The carriage rides on a beam and carries a tool or a second slide. Heights are from the beam's underside, widths from its centreline.

- Beam: 45 wide up to 31.5, then 39 up to 43.5, with 8 mm rods at ±15.5, 38 up.
- Four 8 x 24 x 11 rollers at ±29.8. Below each, an axle head of 10.96; above, a 10.53 x 4.5 spacer. The +y axles end in M6; the others are eccentric by 0.4, to take up play, and M5 screws hold them from above.
- Each end takes a belt tensioner, 33.8 wide, 44 to 48 up, moving ±1.5, with a lug round two M3 draw screws at ±7, 50.3 up, and an M4 jack screw midway, 51.5 up, that pushes on the carriage. M4 screws lock it at ±14, 44 from mid-length.
- Bumpers, 8.5 across, meet both ends at ±18, 47.5 up.
- Tools: M5 at ±37, 11.5 and 44.5 each way; 6 mm dowels at -11.5.
- Switch flag: two M3, 10 apart, on one side.

Stay above 29 and under 130 long. Worst tilt: 51 N m. 600 a year.

Roller bores, tunnel and tool face must agree closely, so the carriage is one piece of 6061, milled to 105 x 90 x 27.5 mm.

Tilt acts over the 31 mm between the rods: 51 N m / 31 mm / 2 = 820 N along each loaded roller. An axle held only from above would bend, so every roller sits in a pocket with a floor and a roof. The floor takes the axle's head; the roof takes the spacer, bored in line. Above the spacer, 9.5 mm of metal holds the M6 thread. On the other side, the M5 screw heads sit in counterbores.

Rollers stand 56 mm apart along the rail, each midway between two tool holes, which keeps the holes clear of the pockets. Tool screws pass right through to nut pockets in the underside, so wear falls on steel threads. One pair of holes is reamed to 6.02 for the dowels.

The tunnel clears the rods by 0.5 mm a side. A narrower roof, 34 wide, guides the tensioners, and short slots let their lock screws move.

The part in CadQuery (millimetres):

```python
"""Carriage."""

import math
import cadquery as cq

SIDES = (-1, 1)
EDGE = 0.4  # broken edges
PLAY = 0.1  # added to a nut's width across flats, and to the reach of its pocket's corners
THREAD_PITCH = {3: 0.5, 4: 0.7, 5: 0.8, 6: 1}
CLEARANCE = {3: 3.4, 4: 4.5, 5: 5.5, 6: 6.6}
NUT = {5: (8, 4.7)}  # ISO 4032: across flats, height
DRILL_POINT = 140
ROD_D, ROD_Y, ROD_Z = 8, 15.5, 38
RIB_PITCH = 1.5
CARRIAGE_L, CARRIAGE_W, CARRIAGE_Z0, CARRIAGE_Z1, CORNER_R = 105, 90, 30, 57.5, 5
RECESS_W, RECESS_DEPTH = 42, 1.5
DECK_Z = CARRIAGE_Z1 - RECESS_DEPTH
LABEL_L, LABEL_W, LABEL_DEPTH = 26, 7, 3.5
TUNNEL_W, TUNNEL_Z, SKIRT_W, SKIRT_Z = 40, 44, 46, 32
ROOF_W, ROOF_Z = 34, 48  # guides the tensioners; the bumpers meet the carriage beside it
MOUNT_X, MOUNT_Y, MOUNT_M = (11.5, 44.5), 37, 5
MOUNTS = [(end * x, side * MOUNT_Y) for side in SIDES for end in SIDES for x in MOUNT_X]
NUT_POCKET_FLATS, NUT_POCKET_DEPTH, NUT_CORNER_R = NUT[MOUNT_M][0] + PLAY, 6, 1.25  # the flats take the torque, retaining compound the weight
NUT_RELIEF_R = NUT_POCKET_FLATS / math.sqrt(3) - NUT_CORNER_R + PLAY  # the cutter runs into the pocket's corners
DOWEL_D = 6
DOWEL_HOLE_D = DOWEL_D + 0.02
DOWEL_X = -MOUNT_X[0]  # these two holes of the tool face are reamed
DOWELS = [(DOWEL_X, side * MOUNT_Y) for side in SIDES]
FLAG_PITCH, FLAG_Z, FLAG_M, FLAG_THREAD = 10, 50.5, 3, 6
LOCK_X = 44
LOCK_Y = 14
LOCK_M = 4
LOCK_SEAT_Z = 52
LOCK_HEAD_W = 7.5
FLUTE_COUNT, FLUTE_DEPTH = 5, 0.2  # ribbed bands of the deck
FLUTES = [side * LOCK_Y + (k - (FLUTE_COUNT - 1) / 2) * RIB_PITCH for side in SIDES for k in range(FLUTE_COUNT)]
ADJUST = 1.5  # a tensioner's travel each way
ROLLER_W = 11
ROLLER_ROOT_D = 20.6
ROLLER_X, ROLLER_Y = 28, ROD_Y + (ROD_D + ROLLER_ROOT_D) / 2
ROLLER_Z1 = ROD_Z + ROLLER_W / 2
BAY_D = 25.5  # pocket of a roller
THROAT_W = 7.5  # the cutter's neck passes through the bay's floor
HEAD_HOLE_D, SPACER_SEAT_D = 11, 10.5  # bored in line, H7
SPACER_T = 4.5
SPACER_Z1 = ROLLER_Z1 + SPACER_T
AXLE_LEAD_IN = 0.3
FIXED_M = 6
ECCENTRIC_M = 5
ECCENTRIC_SEAT_Z = 51.5
ECCENTRIC_BORE_D = 12
LUG_T, LUG_R, LUG_PLAY, ARCH_Z = 4, 2.8, 0.2, 52
DRAW_Y = 7
DRAW_Z = 50.3
DRAW_M = 3
DRAW_THREAD = 9
LUG_DEPTH = LUG_T + 2 * ADJUST


def tap_drill(m):
    return m - THREAD_PITCH[m]


def point_length(d):
    return d / 2 / math.tan(math.radians(DRILL_POINT / 2))


def drill_depth(m, thread):
    return thread + 3 * THREAD_PITCH[m]


def tapped(body, plane, points, m, thread):
    """The body with tapped holes at these points of the plane."""
    d, depth = tap_drill(m), drill_depth(m, thread)
    hole = (
        cq.Workplane("XZ")
        .polyline([(0, 0), (m / 2, 0), (m / 2, -thread), (d / 2, -thread), (d / 2, -depth), (0, -depth - point_length(d))])
        .close()
        .revolve(360, (0, 0), (0, 1))
        .val()
    )
    return body.copyWorkplane(cq.Workplane(plane)).pushPoints(points).cutEach(lambda loc: hole.moved(loc), True)


def across(x, way=1):
    """The plane square to the slide at x, facing that way along it; its y is up."""
    return cq.Plane(origin=(x, 0, 0), xDir=(0, way, 0), normal=(way, 0, 0))


top = cq.Workplane("XY", origin=(0, 0, CARRIAGE_Z1))
bottom = cq.Workplane(cq.Plane(origin=(0, 0, CARRIAGE_Z0), xDir=(1, 0, 0), normal=(0, 0, -1)))

part = (
    cq.Workplane("XY", origin=(0, 0, CARRIAGE_Z0))
    .rect(CARRIAGE_L, CARRIAGE_W)
    .extrude(CARRIAGE_Z1 - CARRIAGE_Z0)
    .edges("|Z")
    .fillet(CORNER_R)
    .faces("<Z or >Z")
    .edges()
    .chamfer(EDGE)
)

# Tunnel for the profile, and the ribbed recess in the top
for width, z in ((ROOF_W, ROOF_Z), (TUNNEL_W, TUNNEL_Z), (SKIRT_W, SKIRT_Z)):
    part = part.cut(cq.Workplane("YZ").rect(width, 2 * z).extrude(CARRIAGE_L / 2, both=True))
recess = (
    cq.Workplane("YZ")
    .polyline([
        (-RECESS_W / 2, DECK_Z),
        (RECESS_W / 2, DECK_Z),
        (RECESS_W / 2 + RECESS_DEPTH, CARRIAGE_Z1),
        (-RECESS_W / 2 - RECESS_DEPTH, CARRIAGE_Z1),
    ])
    .close()
    .extrude(CARRIAGE_L / 2, both=True)
)
flutes = (
    cq.Workplane("YZ")
    .pushPoints([(y, DECK_Z) for y in FLUTES])
    .polygon(4, 2 * FLUTE_DEPTH)
    .extrude(CARRIAGE_L / 2, both=True)
)
part = part.cut(recess).cut(flutes)
part = part.copyWorkplane(top).slot2D(LABEL_L, LABEL_W).cutBlind(-RECESS_DEPTH - LABEL_DEPTH)

# Roller bays, open to the tunnel; their floors bear the axles' heads, their roofs the spacers
for z0, z1, width in ((SKIRT_Z, TUNNEL_Z, BAY_D), (CARRIAGE_Z0, SKIRT_Z, THROAT_W)):
    part = part.cut(
        cq.Workplane("XY", origin=(0, 0, z0))
        .pushPoints([(end * ROLLER_X, 0) for end in SIDES])
        .slot2D(2 * ROLLER_Y + width, width, 90)
        .extrude(z1 - z0)
    )
part = (
    part.copyWorkplane(bottom)
    .rarray(2 * ROLLER_X, 2 * ROLLER_Y, 2, 2)
    .cskHole(HEAD_HOLE_D, HEAD_HOLE_D + 2 * AXLE_LEAD_IN, 90, SKIRT_Z - CARRIAGE_Z0)
    .rarray(2 * ROLLER_X, 2 * ROLLER_Y, 2, 2)
    .hole(SPACER_SEAT_D, SPACER_Z1 - CARRIAGE_Z0)
)
part = (
    part.copyWorkplane(top)
    .pushPoints([(end * ROLLER_X, ROLLER_Y) for end in SIDES])
    .cskHole(FIXED_M, FIXED_M + 2 * EDGE, 90, CARRIAGE_Z1 - SPACER_Z1)
    .pushPoints([(end * ROLLER_X, -ROLLER_Y) for end in SIDES])
    .cboreHole(CLEARANCE[ECCENTRIC_M], ECCENTRIC_BORE_D, CARRIAGE_Z1 - ECCENTRIC_SEAT_Z, CARRIAGE_Z1 - SPACER_Z1)
)

# Tool face: M5 screws pass down to captive nuts
screws = [mount for mount in MOUNTS if mount not in DOWELS]
for mounts, d in ((DOWELS, DOWEL_HOLE_D), (screws, CLEARANCE[MOUNT_M])):
    part = part.copyWorkplane(top).pushPoints(mounts).cskHole(d, d + 2 * EDGE, 90, CARRIAGE_Z1 - CARRIAGE_Z0)
nut_pocket = (
    cq.Workplane("XY", origin=(0, 0, CARRIAGE_Z0))
    .polygon(6, 2 * NUT_POCKET_FLATS / math.sqrt(3))
    .extrude(NUT_POCKET_DEPTH)
    .polarArray(NUT_RELIEF_R, 0, 360, 6)
    .circle(NUT_CORNER_R)
    .extrude(NUT_POCKET_DEPTH)
)
for x, y in MOUNTS:
    part = part.cut(nut_pocket.translate((x, y, 0)))

# Slots of the screws that lock the tensioners
for z, width in ((LOCK_SEAT_Z, LOCK_HEAD_W), (ROOF_Z, CLEARANCE[LOCK_M])):
    part = (
        part.copyWorkplane(top)
        .rarray(2 * LOCK_X, 2 * LOCK_Y, 2, 2)
        .slot2D(2 * ADJUST + width, width)
        .cutBlind(z - CARRIAGE_Z1)
    )

# The arch round the three tension screws
for end in SIDES:
    notch = (
        cq.Workplane(across(end * CARRIAGE_L / 2, end))
        .polyline([(-DRAW_Y, TUNNEL_Z), (DRAW_Y, TUNNEL_Z), (DRAW_Y, DRAW_Z), (0, ARCH_Z), (-DRAW_Y, DRAW_Z)])
        .close()
        .offset2D(LUG_R + LUG_PLAY, "arc")
        .extrude(-LUG_DEPTH)
    )
    part = part.cut(notch)
    seat = across(end * (CARRIAGE_L / 2 - LUG_DEPTH), end)
    part = tapped(part, seat, [(side * DRAW_Y, DRAW_Z) for side in SIDES], DRAW_M, DRAW_THREAD)

# Holes for a switch flag
flag_face = cq.Plane(origin=(0, CARRIAGE_W / 2, FLAG_Z), xDir=(1, 0, 0), normal=(0, 1, 0))
part = tapped(part, flag_face, [(side * FLAG_PITCH / 2, 0) for side in SIDES], FLAG_M, FLAG_THREAD)

result = part
```
